The frame of a double burette clamp, 30,000 a year, hangs on a 12 mm stand rod (10 to 13 mm also fit, from the side), locked by an M6 thumbscrew from the front with up to 1.7 kN. Measured from the rod's axis, it carries a pair of levers 59.5 mm out at each end (7 mm bores, 22 mm hubs, the front one on an 11 mm foot 2.3 mm long, a 12 mm stack starting 17.5 mm in front of the axis, 0.3 mm end play, under an M4 screw and washer), and four rubber sleeves with 5 mm bores, 12.8 mm deep, 72 mm out and 50 mm either way along the rod, their mouths 16 mm in front. Each lever rests 78 mm out and 46 mm along, and must stop after 50 degrees by its hub lug (reaching 15.2 mm from the pivot's axis, 5 mm wide, 69.5 degrees from inboard at rest); the sleeves share 20 N along the rod, and water and ethanol splash it.

The frame needs a hook, two pivots, four posts and stops in fixed relation, so I cast them as one piece in A380. At 30,000 a year the tool pays.

The plate is 2 mm with a 1.9 mm rim, widened into four arms that end at the sleeve posts. The posts are 5.6 mm at the root, so a 5 mm bore grips them.

The hook is open to one side with a 14 mm mouth. Its 90 degree V runs straight for about 23 mm and lines the frame up with the rod. Two flanges 5.5 mm thick at the root take the screw's pull, and the M6 thread gets 11.5 mm of boss.

Each pivot post is cast with 0.3 mm of stock and milled to 6.95 mm. Its top stands 12.3 mm above its shoulder, which leaves the 0.3 mm of end play under a clamped washer.

The arms' end walls stop the levers at rest. A 4 mm pin, 14.6 mm inboard of each pivot and braced by a web, stops the lugs.

CAD program (build123d, mm):

```python
"""Body. X runs along the stand rod, Y out to the pivots, Z from the front to the rear; the axis of a 12 mm rod lies at y = 0, z = 37.5."""

from functools import cache
from math import cos, radians, sin, tan
from build123d import *

DRAFT, CORE_DRAFT, PIN_DRAFT = 1.5, 3, 1  # outside walls, pockets, posts and ribs
EDGE, ROOT_R = 0.5, 0.8  # outside edges, inside corners
FRONT, FLOOR, SEAT, REAR = 17, 19, 22, 27  # heights of the front face, the channel floor, the ring under each hub, and the rim
TIP_FRONT, CROWN_X, FRONT_R = 21.5, 43, 1.2  # the front is crowned, and flat under the sleeves
WAIST, WAIST_R, END_R, RIM = 14.5, 28, 60, 1.9
POST_X, POST_Y, TIP_R = 50, 72, 6
FLANK_ANGLE, END_ANGLE = 26, 7.5  # the two edges of an arm
RIB, RIB_X, RIB_Y, RIB_ANGLE = 1.7, 16.7, 64.2, 50
PAD_D, MARK_D, MARK_Y, MARK_H = 8, 7.5, 16.5, 0.3  # ejector pads
PIVOT_Y, PIN_AT, PIN_D, PIN_ROOT, PIN_TOP = 59.5, 14.6, 4, 4.9, 29.5  # a stop pin stands inboard of each pivot
TIE_W = 3.6  # a web braces the pin against the ring
PIVOT_D, PIVOT_CORE, WELL_D = 6.95, 3, 18  # the milled, greased pivot post and the well round it
SHOULDER_D, SHOULDER, STOCK, LEAD_IN = 12, 20, 0.3, 0.5  # the levers stand on the post's shoulder
POST_D, POST_L = 5.6, 12.5  # posts under the sleeves
BOSS_D, BOSS_H, BOSS_CORE = 10.5, 1.5, 4.7  # round the thumbscrew
HOOK_X, FLANGE = 12, 5.5  # at the root
HOOK_BACK, HOOK_SHOULDER, HOOK_TOP, LIP_Y = -18.4, -12.8, 52.5, 6.1
V_APEX, V_R, V_END, THROAT_Y, THROAT_R = 46, 2, 5.2, -7.1, 7  # past V_END the lip slopes back, to lead the rod in
SLIDE_TILT = 1.5  # the side cores draw out aslant, away from the V, so that it has draft and yet is straight
WEB_Y, WEB_RIDGE, BRIDGE_BACK, BRIDGE_FRONT = -10.3, 49.5, -16.5, 7.4
RELIEF_X, RELIEF_Y, RELIEF_W, RELIEF_L = 8.5, -1, 5.4, 12  # the bridge is cored from the front, behind the knob
HUB_D = 22
RECESS_Z = 5
END_PLAY = 0.3
STUD_D = 6
SCREW_D = 4
SCREW_PITCH = 0.7
TAP_DEPTH, DRILL_DEPTH = 8.5, 10.5
PIVOT_TOP = REAR + RECESS_Z + END_PLAY
BOSS_FRONT = FRONT - BOSS_H
CORNERS = [(x, y) for y in (POST_Y, -POST_Y) for x in (POST_X, -POST_X)]
ENDS = [Pos(0, PIVOT_Y), Rot(Z=180) * Pos(0, PIVOT_Y)]
ON_BASE = (Align.CENTER, Align.CENTER, Align.MIN)


def slope(angle):
    return tan(radians(angle))


def flipped(corners):
    return [(-u, v, r) for u, v, r in reversed(corners)]


def outline(corners, plane=Plane.XY):
    """A face through corners (u, v, radius)."""
    with BuildLine() as line:
        FilletPolyline([c[:2] for c in corners], radius=[c[2] for c in corners], close=True)
    return plane * Face(line.wire())


def drafted(face, start, end, angle):
    """A prism on a plan face, from height start to height end, that narrows on its way."""
    with BuildPart() as prism:
        extrude(Pos(Z=start) * face, abs(end - start), dir=(0, 0, end - start))
        draft(prism.faces().filter_by(lambda f: abs(f.normal_at().Z) < 0.5), Plane((0, 0, start), z_dir=(0, 0, end - start)), angle)
    return prism.part


def peg(d, start, end, angle):
    """A round post or core pin, d across at its root."""
    return drafted(Face(Wire.make_circle(d / 2)), start, end, angle)


def across(corners, plane, reach=150):
    """A side profile, drawn out both ways from its plane."""
    return Solid.extrude(Pos(-plane.z_dir * reach) * outline(corners, plane), plane.z_dir * 2 * reach)


def rim_of(part, way):
    """The edges between a part's side walls and its faces that look up (1) or down (-1)."""
    walls = part.faces().filter_by(lambda f: abs(f.normal_at().Z) < 0.2).edges()
    return [e for e in part.faces().filter_by(lambda f: way * f.normal_at().Z > 0.2).edges() if e in walls]


def body_plan():
    """The butterfly: each arm is a wedge whose edges touch the circle round its post."""
    half, middle = radians(FLANK_ANGLE - END_ANGLE) / 2, radians(FLANK_ANGLE + END_ANGLE) / 2
    x, y = POST_X + TIP_R / sin(half) * cos(middle), POST_Y + TIP_R / sin(half) * sin(middle)
    wing = [(WAIST, y - (x - WAIST) * slope(FLANK_ANGLE), WAIST_R), (x, y, TIP_R)]
    end = [*wing, (0, y - x * slope(END_ANGLE), END_R), *flipped(wing)]
    return outline(end + [(-u, -v, r) for u, v, r in end])


def bay(grow=0, start=0):
    """At one end, the room between the ribs in which the levers swing."""
    x, y, run = RIB_X + grow, RIB_Y - grow * slope(45 - RIB_ANGLE / 2), 60
    side = [(x, start, 0), (x, y, 0), (x + run / slope(RIB_ANGLE), y + run, 0)]
    return outline(side + flipped(side))


def bays():
    """The rim is lowered under the levers at both ends."""
    room = drafted(bay(start=PIVOT_Y - HUB_D / 2 - 1), REAR, SEAT, CORE_DRAFT)
    return [room, Rot(Z=180) * room]


def behind_front(depth):
    """All that lies more than depth behind the crowned front."""
    with BuildPart() as room:
        with BuildSketch(Plane.XZ):
            with BuildLine():
                ThreePointArc((-CROWN_X, TIP_FRONT), (0, FRONT), (CROWN_X, TIP_FRONT))
                Polyline((CROWN_X, TIP_FRONT), (70, TIP_FRONT), (70, 60), (-70, 60), (-70, TIP_FRONT), (-CROWN_X, TIP_FRONT))
            make_face()
        extrude(amount=100, both=True)
    return Pos(Z=depth) * room.part


def hollow(face):
    """A pocket in the rear, down to the plate."""
    with BuildPart() as room:
        add(drafted(face, REAR, FLOOR - 0.1, CORE_DRAFT))
        add(behind_front(FLOOR - FRONT), mode=Mode.INTERSECT)
        fillet(rim_of(room, -1), EDGE)
    return room.part


def throat():
    """Half of the hook's opening, as its side core leaves it."""
    mouth, lip = BRIDGE_FRONT + 1, V_APEX - V_END
    with BuildPart() as room:
        for x in (0, WAIST + 1):
            # the floor's draft dips half a millimetre into the rim
            wall, floor = THROAT_Y - x * slope(PIN_DRAFT), REAR - x * slope(SLIDE_TILT + PIN_DRAFT)
            with BuildSketch(Plane.YZ.offset(x)):
                add(outline([(wall, floor, 1.5), (mouth, floor, 0), (mouth, lip + mouth - V_END, 0), (V_END, lip, EDGE), (0, V_APEX, V_R), (wall, V_APEX + wall, THROAT_R)]))
        loft(ruled=True)
    return room.part


def relief():
    """A pocket that keeps the bridge's walls even."""
    with BuildSketch() as plan:
        SlotOverall(RELIEF_L, RELIEF_W, rotation=90)
    with BuildPart() as room:
        add(drafted(plan.face(), FRONT, REAR - 2.5, CORE_DRAFT))
        fillet(rim_of(room, 1), ROOT_R)
    return room.part


def hook():
    """Two flanges and the web between them, on a bridge that fills the channel."""
    root, lean, middle = FLOOR - 1, (HOOK_TOP - FLOOR) * slope(PIN_DRAFT), HOOK_X - FLANGE / 2
    side = [(HOOK_BACK, root, 0), (LIP_Y + 1, root, 0), (LIP_Y - 0.6, HOOK_TOP, 2.5), (HOOK_SHOULDER, HOOK_TOP, 6)]
    flange = [(HOOK_X - FLANGE, root, 0), (HOOK_X, root, 0), (HOOK_X - lean, HOOK_TOP, 0), (HOOK_X - FLANGE + lean, HOOK_TOP, 0)]
    knee = WEB_Y + 0.4
    web = [(WEB_Y, FLOOR + 0.7, 2), (WEB_Y - 1.7, root, 0), (LIP_Y + 0.4, root, 0), (LIP_Y - 0.4, WEB_RIDGE - LIP_Y, 1), (0, WEB_RIDGE, 3), (knee, WEB_RIDGE + knee, 1)]
    bridge = [(WAIST - 1, BRIDGE_FRONT, 0), (WAIST - 1, BRIDGE_BACK, 0), (middle, BRIDGE_BACK, 0), (middle, THROAT_Y, 0)]
    with BuildPart() as part:
        add(across(side, Plane.YZ))
        add(across(flange, Plane.XZ), mode=Mode.INTERSECT)
        fillet(part.faces().filter_by(lambda f: abs(f.normal_at().X) > 0.9).edges().filter_by(lambda e: e.center().Z > FLOOR), 1)
        mirror(about=Plane.YZ)
        add(across(web, Plane.YZ, middle))
        fillet(part.edges().filter_by(lambda e: abs(abs(e.center().X) - HOOK_X + FLANGE) < lean and WEB_Y - 1 < e.center().Y < 1 and root + 0.1 < e.center().Z < WEB_RIDGE), ROOT_R)
        add(drafted(outline(bridge + flipped(bridge)), root, REAR, CORE_DRAFT))
    return part.part


def stop_pin():
    with BuildPart() as pin:
        flare = [(PIN_ROOT / 2 + 1, FLOOR - 0.4, 0), (PIN_ROOT / 2, FLOOR + 0.6, 1.5)]
        revolve(outline([(0, FLOOR - 0.4, 0), *flare, (PIN_D / 2, PIN_TOP, 0.3), (0, PIN_TOP, 0)], Plane.XZ), Axis.Z)
        tie = [(TIE_W / 2, 0, 0), (TIE_W / 2, PIN_AT - HUB_D / 2 + 1, 0)]
        add(drafted(outline(tie + flipped(tie)), FLOOR - 0.2, SEAT, CORE_DRAFT))
    return pin.part


def well():
    with BuildPart() as room:
        add(peg(WELL_D, SEAT, FLOOR + 0.2, CORE_DRAFT))
        fillet(rim_of(room, -1), EDGE)
    return room.part


def pivot_blank():
    """The pivot post and its shoulder as cast, with stock for milling and a cored lead for the drill."""
    top = PIVOT_TOP + STOCK
    with BuildPart() as post:
        add(peg(SHOULDER_D, FLOOR, SHOULDER + STOCK, CORE_DRAFT))
        add(peg(PIVOT_D + 2 * STOCK + 2 * (top - FLOOR) * slope(PIN_DRAFT), FLOOR, top, PIN_DRAFT))
        fillet(post.edges().filter_by_position(Axis.Z, SHOULDER, SHOULDER + 1).sort_by(SortBy.LENGTH)[0], ROOT_R)
        add(peg(PIVOT_CORE, top, top - TAP_DEPTH, CORE_DRAFT), mode=Mode.SUBTRACT)
    return post.part


def sleeve_post(top):
    with BuildPart() as post:
        add(peg(POST_D, top, top - POST_L, PIN_DRAFT))
        fillet(post.edges().sort_by(Axis.Z)[0], 1)
    return post.part


@cache
def body_casting():
    plan = body_plan()
    with BuildSketch() as channel:
        offset(plan, -RIM)
        add(bay() + Rot(Z=180) * bay(), mode=Mode.INTERSECT)
        with Locations(*ENDS):
            Circle(HUB_D / 2, mode=Mode.SUBTRACT)
        fillet(channel.vertices().filter_by(lambda v: abs(v.X) < HUB_D / 4), 1)
    with BuildSketch() as pockets:
        offset(plan, -RIM)
        add([bay(RIB), Rot(Z=180) * bay(RIB)], mode=Mode.SUBTRACT)
        with Locations(*CORNERS):
            Circle(PAD_D / 2 + 0.3, mode=Mode.SUBTRACT)
        fillet(pockets.vertices().filter_by(lambda v: abs(v.X) > CROWN_X or abs(v.X) < RIB_X + RIB + 0.1), 1)
    with BuildPart() as body:
        add(drafted(plan, REAR, FRONT - 1, DRAFT))
        add(behind_front(0), mode=Mode.INTERSECT)
        fillet(rim_of(body, -1), FRONT_R)
        fillet(rim_of(body, 1), EDGE)
        add([hollow(face) for face in (*channel.faces(), *pockets.faces())], mode=Mode.SUBTRACT)
        add(bays(), mode=Mode.SUBTRACT)
        with Locations(*ENDS):
            add(well(), mode=Mode.SUBTRACT)
            add(pivot_blank())
            add(Pos(0, -PIN_AT) * stop_pin())
        with Locations(*CORNERS):
            add(peg(PAD_D, REAR, REAR + MARK_H, 10))
            add(sleeve_post(TIP_FRONT))
        with Locations((0, MARK_Y), (0, -MARK_Y)):
            add(peg(MARK_D, FLOOR - 0.5, FLOOR + MARK_H, 10))
        add(peg(BOSS_D, FRONT + 0.5, BOSS_FRONT, 10))
        add(hook())
        fillet(body.edges().sort_by_distance((0, BRIDGE_FRONT, FLOOR))[0], 0.45)
        add([throat(), throat().mirror(Plane.YZ)], mode=Mode.SUBTRACT)
        with Locations((RELIEF_X, RELIEF_Y), (-RELIEF_X, RELIEF_Y)):
            add(relief(), mode=Mode.SUBTRACT)
        add(peg(BOSS_CORE, BOSS_FRONT, REAR + 1, DRAFT), mode=Mode.SUBTRACT)
    return body.part


r, reach, above = PIVOT_D / 2, SHOULDER_D / 2 + 1, PIVOT_TOP + 1
milled = [(r, SHOULDER, 0), (reach, SHOULDER, 0), (reach, above, 0), (0, above, 0), (0, PIVOT_TOP, 0), (r - LEAD_IN, PIVOT_TOP, 0), (r, PIVOT_TOP - LEAD_IN, 0)]
with BuildPart() as body:
    add(body_casting())
    for end in ENDS:
        revolve(end * outline(milled, Plane.XZ), Axis(end.position, (0, 0, 1)), mode=Mode.SUBTRACT)
    with Locations((0, 0, BOSS_FRONT)):
        Cylinder(STUD_D / 2, REAR + 1 - BOSS_FRONT, align=ON_BASE, mode=Mode.SUBTRACT)
    with Locations(*[Pos(Z=PIVOT_TOP) * end for end in ENDS]):
        Hole(SCREW_D / 2, TAP_DEPTH)
        Hole((SCREW_D - SCREW_PITCH) / 2, DRILL_DEPTH)

result = body.part
```
